- Covers the terminal box on a coolant pump's motor. It keeps fingers off live parts, and splashes and mist out.
- Datum: the centre of the box's flat rim. x runs along the rim toward the motor's top, height is square to the rim. The rim leans 28° to the motor's mounting pad.
- Box: 72 x 58 mm outside its walls; the rim is 79 x 65 mm. Two M4 nuts sit in ears at x 43, y 21 and x −43, y −21.
- Gasket: closed-cell sponge, 1.5 mm thick, to be squeezed to 1 mm and no further. It has 7 mm holes at the nuts.
- Inside: the capacitor stands out of the box. Its highest edge is at x 16.8, 21 mm above the rim, and starts 27 mm to the −y side.
- It must be earthed through its fixings, and come off with hand tools.
- 4,000 a year.

The capacitor stands highest toward the motor's top, so the lid is a wedge: 25.8 mm deep near that end and falling toward the other. Its flat roof clears the capacitor by 3.9 mm, and the rounded edge beside it by 0.7 mm.

It is drawn from 1.2 mm DC01, a soft steel that takes such a depth and can be earthed. The deep end's wall leans 28° from the draw, which frees it from the punch and sets it square to the motor's pad. Outside corners are rounded to 6 mm so that the sheet flows without tearing.

The rim stands out 3.5 mm round the walls to press on the gasket. Two ears carry the 4.5 mm screw holes outside the sealed area, on opposite corners, so that they pull on both ends and both sides.

The holes are pierced after drawing, which would otherwise shift them. A separate steel ring sits in each of the gasket's 7 mm holes: 7 mm across, 4.5 mm in the bore and 1 mm thick. It lands on the box's ear, so a tight screw cannot crush the sponge below 1 mm. A drop of glue keeps it on the lid when the lid comes off; the screws carry the earth.

Collars of the sheet's full thickness, drawn 1 mm proud round the holes, cannot do the rings' work: each takes 21.7 mm³ of steel, and the whole 4.5 mm hole yields only 19.2 mm³. The model below is the lid alone, without the rings.

CAD program (CadQuery, mm):

```python
"""Box lid, roof down: z = 0 is the rim's face on the gasket, and the deep end lies toward -x.

Half a turn about y, then 1 mm up, brings it to the brief's datum.
"""

from math import cos, radians, sin, tan
import cadquery as cq

SHEET_T, BOX_L, BOX_W, BOX_R, BOX_RIM, SLANT = 1.21, 72, 58, 6, 3.5, 28
BOX_LOW = 5
LID_DEEP = 31
EARS = [(43, 21), (-43, -21)]
EAR_R = 6.5


def polar(r, angle):
    return r * cos(radians(angle)), r * sin(radians(angle))


def rim(deep):
    outline = (
        cq.Workplane("XY")
        .rect(BOX_L + 2 * BOX_RIM, BOX_W + 2 * BOX_RIM)
        .extrude(-deep)
        .edges("|Z")
        .fillet(BOX_R + BOX_RIM)
    )
    for x, y in EARS:
        ear = cq.Workplane("XY").center(0.7 * x, y).slot2D(0.6 * abs(x) + 2 * EAR_R, 2 * EAR_R).extrude(-deep)
        outline = outline.union(ear)
    return outline


def wedge(deep, inset):
    """The outside (inset 0) or the inside (inset SHEET_T) of a drawn half, under its joint face z = 0."""
    a, top, lean = BOX_L / 2, inset - SHEET_T, tan(radians(SLANT))
    dx, dz = polar(deep, SLANT - 90)
    section = (
        cq.Workplane("XZ")
        .polyline([(-a - 15 * lean, 15), (-a + dx, dz), (a, -BOX_LOW), (a, 15)])
        .close()
    )
    if inset:
        section = section.offset2D(-inset, "intersection")
    form = (
        section.extrude(BOX_W / 2 - inset, both=True)
        .edges()
        .filter(lambda e: e.Center().z < 10)
        .fillet(BOX_R - inset)
    )
    above = cq.Workplane("XY", origin=(0, 0, top)).box(2 * BOX_L, 2 * BOX_W, 20, centered=(True, True, False))
    mouth = cq.selectors.BoxSelector(
        (-a - 1, -BOX_W / 2 - 1, top - 0.1), (a + 1, BOX_W / 2 + 1, top + 0.1), boundingbox=True
    )
    return form.union(above).edges(mouth).fillet(SHEET_T + inset)


def drawn_half(deep, ear_hole):
    holes = cq.Workplane("XY").pushPoints(EARS).circle(ear_hole / 2).extrude(deep, both=True)
    return rim(2 * deep).intersect(wedge(deep, 0)).cut(wedge(deep, SHEET_T)).cut(holes)


lid = drawn_half(LID_DEEP, 4.5)  # plain holes: separate steel rings set the gasket's squeeze

result = lid.mirror("XZ")
```
